Lift beams that raise parked cars are kept upright by posts, two to a beam. Each post stands in a foot on a milled bed, which is the datum. The foot is 48 mm tall, with a 40 mm bore that opens at the bottom into a recess 49 mm wide and 5 mm deep. One post of each pair is also centred by a 30 mm hole in the 10.5 mm thick bed; the other's hole is 32 mm, so that its foot can be shifted to suit the beam. A bronze bush, 40 mm bore and 80 mm long, slides on the post; its lower end travels from 50.5 to 156.5 mm above the bed, and the lip over the bush adds 5 mm. A 50 mm stop collar is screwed on top and ends the travel. Side load is 2.8 kN with the beam 8 mm short of the top. A stalled lift pulls the collar up with 22.5 kN. It is damp, and grease is not wanted. The yearly need is 240.

Two loads shape this post: bending from the side and a hard pull upward. It is turned from C45, with the sliding length ground and hard-chromed, so that it resists rust and suits a dry bronze bush.

With the beam raised, the bush's middle is 140 mm above the foot. 2.8 kN × 140 mm bends the 39.75 mm journal to 64 MPa. As machined it leaves 0.25 mm in the bush; plating and pressing take up part of that.

Against the pull I don't trust a press fit alone. The post is pressed up through its foot until a 48 mm head, 4.5 mm thick, meets the recess. With the chamfers on head and foot deducted, the shoulder then bears 22.5 kN at about 66 MPa. Below it a 30 mm pilot, just under 10 mm long, centres one post of each pair in the bed without reaching through; in the 32 mm hole it stands clear.

The top ends at 241.5 mm, where the collar stops the bush's lip, and has an M10 thread.

The model, in build123d:

```python
"""Guide post. Pressed up through its foot to its head, which takes the lift's stall against the stop collar.
Chrome and the bush's closing in its seat leave it 0.18 of play. The foot of the post over the 32 mm hole shifts 0.5 each way on its screws,
which are tightened once the beam has been run down over both posts."""

from build123d import *

FLOOR_Z = 55
BED_SINK = 1.5
BED_Z = FLOOR_Z - BED_SINK
STROKE = 90
OVERRUN = 8
POST_D = 40
POST_PILOT = 30
GUIDE_Z = 112
GUIDE_L = 80
GUIDE_LIP = 5
POST_TOP = GUIDE_Z + GUIDE_L + GUIDE_LIP + STROKE + OVERRUN
FOOT_H = 48
POST_HEAD, HEAD_T, HEAD_SINK, PILOT_L = 48, 4.5, 5, 9
PITCH = {3: 0.5, 4: 0.7, 5: 0.8, 6: 1, 8: 1.25, 10: 1.5, 12: 1.75, 16: 2}
PRESS = 0.05
SLIP = 0.03
POST_PLAY = 0.25
DOWN = (Align.CENTER, Align.CENTER, Align.MAX)
CUT = Mode.SUBTRACT


def outline(points, radius=0):
    """A polygon, its corners rounded."""
    turning = sum(a[0] * b[1] - a[1] * b[0] for a, b in zip(points, [*points[1:], points[0]]))
    with BuildSketch() as sketch:
        Polygon(*(points if turning > 0 else points[::-1]), align=None)
        if radius:
            fillet(sketch.vertices(), radius)
    return sketch.sketch


def drill(places, d, depth):
    with Locations(*places):
        Cylinder(d / 2, depth, align=DOWN, mode=CUT)


def tap_blind(places, d, depth):
    drill(places, d, depth)
    drill(places, round(d - PITCH[d], 1), depth + 3 * PITCH[d])


length, under = POST_TOP - BED_Z, HEAD_SINK - HEAD_T
pilot, head, seat, journal = (POST_PILOT - SLIP) / 2, POST_HEAD / 2, (POST_D + PRESS) / 2, (POST_D - POST_PLAY) / 2
with BuildPart() as part:
    revolve(Plane.XZ * outline([(0, -PILOT_L), (pilot, -PILOT_L), (pilot, under), (head, under), (head, HEAD_SINK), (seat, HEAD_SINK),
                                (seat, FOOT_H - 1), (journal, FOOT_H), (journal, length), (0, length)]), Axis.Z)
    rims = part.edges().filter_by(GeomType.CIRCLE).sort_by(Axis.Z)
    chamfer([rims[0], rims[-1], *rims.group_by(SortBy.RADIUS)[-1]], 1)
    tap_blind([Pos(0, 0, length)], 10, 19)

result = part.part
```
